The base of a mechanical riding horse has 50 mm square corner posts, standing in pairs with 338 mm between their inner faces. One design of crosspiece has to tie every such pair, ten in a machine and 400 a year. Measured from its middle, it takes fore-and-aft M10 bolts 45 mm to each side, M5 screws for cable ties in the rear face 78 mm to each side, and M5 screws from above at the middle and 150 mm to each side. In the worst position those M10 bolts hold a 21.6 kg clutch-brake whose axis lies 119 mm behind the rear face and whose brake reacts with 150 N m. When the brake is off, a belt can pull that unit 2.1 kN back and 1.1 kN down, 88 mm to one side of the middle. It works indoors, in arena dust.

Ten places with one hole pattern call for one piece, even if some holes stay empty. I saw it from 50 x 50 x 5 S235 tube, 338 mm long, so its faces lie flush with the posts and it welds in square.

The clutch twists the closed tube by its weight, 21.6 x 9.81 x 0.144 = 31 N m, plus either 150 N m from the brake or 1,100 x 0.144 = 158 N m from the belt. The worse sum gives 189,000 / (2 x 45² x 5) = 9.3 MPa. The belt also bends the tube at the bolt holes: 2,100 x 0.76 x 124 / 9,100 = 22 MPa backwards, and about 9 MPa downwards.

The 11 mm holes for the M10 bolts go through both walls, so a bolt can clamp another frame or the clutch's foot against a flat face. The M5 holes go through one wall only, whose 5 mm is a full diameter of thread. All are drilled in a jig before welding, and powder coat keeps the dust from starting rust.

The part in FreeCAD (millimetres):

```python
"""Cross member."""

import FreeCAD as App
import Part
from FreeCAD import Vector

UP = Vector(0, 0, 1)
FORE = Vector(1, 0, 0)
AFT = Vector(-1, 0, 0)
SIDES = (1, -1)
CLEAR = {3: 3.4, 4: 4.5, 5: 5.5, 6: 6.6, 8: 9, 10: 11}
PEDESTAL_HALF = 225
PANEL = 6
TUBE, TUBE_WALL, TUBE_CORNER = 50, 5, 7.5  # frame tube
FRAME_HALF = PEDESTAL_HALF - PANEL
POST_Y = FRAME_HALF - TUBE / 2
CROSS_LENGTH = 2 * POST_Y - TUBE
FRAME_BOLT_Y, LOOM_SCREW_Y = 45, 78
DECK_SCREW_Y = 150


def drill(shape, d, depth, face, *points):
    """Holes in the open part, from points on a face that looks the given way."""
    return shape.cut([Part.makeCylinder(d / 2, depth, Vector(*point), face * -1) for point in points])


def rounded_bar(length, size, corner):
    """Square bar along y, centred on the origin, with rounded long edges."""
    bar = Part.makeBox(size, length, size, Vector(-size / 2, -length / 2, -size / 2))
    return bar.makeFillet(corner, [e for e in bar.Edges if abs(e.Length - length) < 1e-6])


def tube(length, size=TUBE, wall=TUBE_WALL, corner=TUBE_CORNER):
    """Square tube along y, centred on the origin."""
    return rounded_bar(length, size, corner).cut(rounded_bar(length, size - 2 * wall, corner - wall))


member = tube(CROSS_LENGTH)
member = drill(member, CLEAR[10], TUBE, FORE, *[(TUBE / 2, s * FRAME_BOLT_Y, 0) for s in SIDES])
member = drill(member, 5, TUBE_WALL, AFT, *[(-TUBE / 2, s * LOOM_SCREW_Y, 0) for s in SIDES])  # for cable ties and earth tags
member = drill(member, 5, TUBE_WALL, UP, *[(0, i * DECK_SCREW_Y, TUBE / 2) for i in (-1, 0, 1)])

result = member
Part.show(result)
```
